A stepper motor stands on a robot's elbow housing and drives a worm inside it. This plate closes the housing and carries the motor. Datum: roll wheel's axis along x at y = -4; housing top at z = 21.5.

- Motor: NEMA 17, 42.3 mm square, pilot 22 × 2, M3 threads on a 31 mm square. Shaft at (12, 11), face at z = 25.5, so that its pilot meets the worm's thrust bearing.
- The worm pushes the motor up with 110 N at the peak.
- Housing: M3 threads at (-16, -12.5), (-17, 41.5) and (23.5, 41.5).
- 3 mm dowels at (-5, -2) and (-17.5, 28) stand 2.4 mm out of it. They must set the worm true to its wheel.
- Parts inside come right up to the plate's underside.
- The motor's cable and three thin wires pass at (4.5, 35.3).
- Two a year.

The plate's real task is to hold a shaft in place against two dowels. It is printed in PETG, 4 mm thick as the motor's height demands, and solid, since a sparse core would give under the worm's thrust. Estimated give is 0.07 mm at 100 N, still to be tested. The 22.02 mm pilot hole and the two 3.02 mm dowel holes are cut in one set-up after printing, so the worm's distance from the wheel does not depend on the printer.

The motor is turned by 16°. Square to the plate, one of its screws would land 2.9 mm from a dowel and cut into its hole. Turned, another screw lies out at x = 31, so the plate reaches x = 37.4 there. All four are sunk flush from below to clear the parts inside.

The dowel holes stop 0.8 mm under the top. A 7 mm hole passes the cable and wires.

The model, in build123d:

```python
"""Motor plate."""

import math
from build123d import *

ARM_FACE = 52
ROLL_Y = -4
DOWEL_PLAY = 0.02
DOWEL_ROOM = 0.8
CLEAR = {1.6: 1.8, 2: 2.4, 2.5: 2.9, 3: 3.4, 4: 4.5, 5: 5.5}
SINK_D = 6.8
NEMA_HOLES = 31
NEMA_PILOT = 22
FLANGE_Z = (-6, -1)
BEND_R = ARM_FACE + FLANGE_Z[0]
ELBOW_PLAN = [(-22, -26), (20, -17.4), (28.5, 3), (28.5, BEND_R), (-22, BEND_R)]
MOTOR_PLATE_PLAN = [ELBOW_PLAN[0], (34.5, -14.5), (37.5, 0), *ELBOW_PLAN[3:]]
ELBOW_HALF = 21.5
PLATE_T = 4
PLATE_SCREWS = [(-16, -12.5), (-17, 41.5), (23.5, 41.5)]
PLATE_SINK = 1.6
PLATE_DOWELS = [(-5, -2), (-17.5, 28)]
PLATE_DOWEL_OUT = 2.4
MODULE = 0.8
WHEEL_TEETH = 25
WORM_D = 10
WHEEL_X = 12
WORM_Y, ROLL_MOTOR_TURN = ROLL_Y + (WORM_D + MODULE * WHEEL_TEETH) / 2, 16
Z = Vector(0, 0, 1)
CENTRE = [(0, 0)]
ON_BASE = (Align.CENTER, Align.CENTER, Align.MIN)


def polar(r, angle, about=(0, 0)):
    return about[0] + r * math.cos(math.radians(angle)), about[1] + r * math.sin(math.radians(angle))


def ring_of(pcd, first=45, count=4, about=(0, 0)):
    return [polar(pcd / 2, first + k * 360 / count, about) for k in range(count)]


def square_of(side, about=(0, 0), turn=0):
    return ring_of(side * math.sqrt(2), 45 + turn, 4, about)


def site(point, out):
    """A place on a face, with z pointing out of it."""
    return Location(Plane(point, z_dir=out))


def sites(points, z, out=Z):
    return [site((x, y, z), out) for x, y in points]


def disc(d, z0, z1, at=CENTRE, mode=Mode.ADD):
    with Locations(*[(x, y, z0) for x, y in at]):
        Cylinder(d / 2, z1 - z0, align=ON_BASE, mode=mode)


def bore(d, z0, z1, at=CENTRE):
    disc(d, z0, z1, at, Mode.SUBTRACT)


def holes(places, d, depth, above=0):
    with Locations(*[p * Pos(0, 0, -depth) for p in places]):
        Cylinder(d / 2, depth + above, align=ON_BASE, mode=Mode.SUBTRACT)


def lead_in(places, d, size=0.5):
    with Locations(*[p * Pos(0, 0, -size) for p in places]):
        Cone(d / 2, d / 2 + size, size, align=ON_BASE, mode=Mode.SUBTRACT)


def seat(places, d, depth):
    holes(places, d, depth)
    lead_in(places, d)


def sunk_holes(places, depth, d=3, across=SINK_D):
    holes(places, CLEAR[d], depth)
    lead_in(places, CLEAR[d], (across - CLEAR[d]) / 2)


def slab(plan, z0, z1, mode=Mode.ADD):
    extrude(plan.moved(Pos(0, 0, z0)), z1 - z0, dir=Z, mode=mode)


def outline(points, rounds=(), plane=Plane.XY):
    """A polygon; rounds gives (corner, radius)."""
    with BuildSketch(plane) as plan:
        with BuildLine():
            Polyline(*points, close=True)
        make_face()
        for corner, radius in rounds:
            fillet(plan.vertices().sort_by_distance((*points[corner], 0))[0], radius)
    return plan.sketch


WORM_AT = (WHEEL_X, WORM_Y)
ROLL_MOTOR_SCREWS = square_of(NEMA_HOLES, WORM_AT, ROLL_MOTOR_TURN)
ROLL_LEAD_AT = (4.5, 35.3)


def plate_holes(face, out, more=()):
    sunk_holes(sites(PLATE_SCREWS[:1], face, Z * out), PLATE_T)
    for d, depth in ((CLEAR[3], PLATE_T), (6.2, PLATE_SINK)):
        holes(sites([*PLATE_SCREWS[1:], *more], face, Z * out), d, depth)
    seat(sites(PLATE_DOWELS, out * ELBOW_HALF, -Z * out), 3 + DOWEL_PLAY, PLATE_DOWEL_OUT + DOWEL_ROOM)


top = ELBOW_HALF + PLATE_T
with BuildPart() as plate:
    slab(outline(MOTOR_PLATE_PLAN, [(0, 1), (1, 1), (2, 3), (3, 3), (4, 1)]), ELBOW_HALF, top)
    seat(sites([WORM_AT], top), NEMA_PILOT + DOWEL_PLAY, PLATE_T)  # NEMA 17 pilot
    sunk_holes(sites(ROLL_MOTOR_SCREWS, ELBOW_HALF, -Z), PLATE_T)
    plate_holes(top, 1)
    bore(7, ELBOW_HALF, top, [ROLL_LEAD_AT])

result = plate.part
```
